A slope mower carries two lead batteries upright in a steel box. Each needs something on the box's floor that stops it sliding while the machine shakes and tilts. A separate bar holds the batteries down from above.

- Battery: 181 x 77 mm at the foot, 167 high, 5.7 kg, with a 1.5 mm chamfer round its bottom edge.
- The floor is flat 2 mm mild steel.
- Free space round the battery's foot: 4 mm in front, 7 behind, 6 at the outer end, 10 at the inner end.
- Sideways load: 3 g, or 170 N, in any direction.
- Rain or spilt acid must not collect round the battery.
- The battery drops in from above by hand.
- 1,000 a year, with no press tools.

The battery only needs a low fence, since the bar above stops it tipping. A shallow pan with four lips does this, laser-cut from 2 mm S235 and folded, so it needs no tool of its own and can be welded to the steel floor.

Inside, the pan measures 182 x 78 mm, which leaves 0.5 mm a side for dropping the battery in. Its walls then stand 2.5 mm out from the battery and fit the 4 mm in front. The bends have a 2 mm inside radius, and the battery's chamfer clears them.

The lips rise 15 mm from the floor. The short lips are the weaker ones. If the 170 N acts on one of them 13 mm above the pan's base, the 70 mm wide bend sees 170 × 13 / 47 = 47 MPa, a fifth of the 235 MPa at which the steel yields.

The lips stop short of each other, so all four corners are open. Liquid runs out there, and no corner needs welding.

CAD program (CadQuery, mm):

```python
"""Battery tray. A shallow pan with open corners, one for each battery."""

import cadquery as cq

THIN = 2
BATTERY = (181, 77, 167)

lip, knee = 15, 1.5 * THIN
end, side = (size / 2 + 0.5 + THIN / 2 for size in BATTERY[:2])


def pan(plane, half, reach):
    """Sheet bent up at both sides at an inside radius of THIN, reaching this far each way from the plane."""
    outer, inner = half + THIN / 2, half - THIN / 2
    return (
        cq.Workplane(plane)
        .moveTo(-outer, lip)
        .lineTo(-outer, 2 * THIN)
        .tangentArcPoint((2 * THIN, -2 * THIN))
        .lineTo(outer - 2 * THIN, 0)
        .tangentArcPoint((2 * THIN, 2 * THIN))
        .lineTo(outer, lip)
        .lineTo(inner, lip)
        .lineTo(inner, 2 * THIN)
        .tangentArcPoint((-THIN, -THIN))
        .lineTo(-inner + THIN, THIN)
        .tangentArcPoint((-THIN, THIN))
        .lineTo(-inner, lip)
        .close()
        .extrude(reach, both=True)
    )


tray = pan("YZ", side, end - knee - THIN).union(pan("XZ", end, side - knee - THIN))

result = tray
```
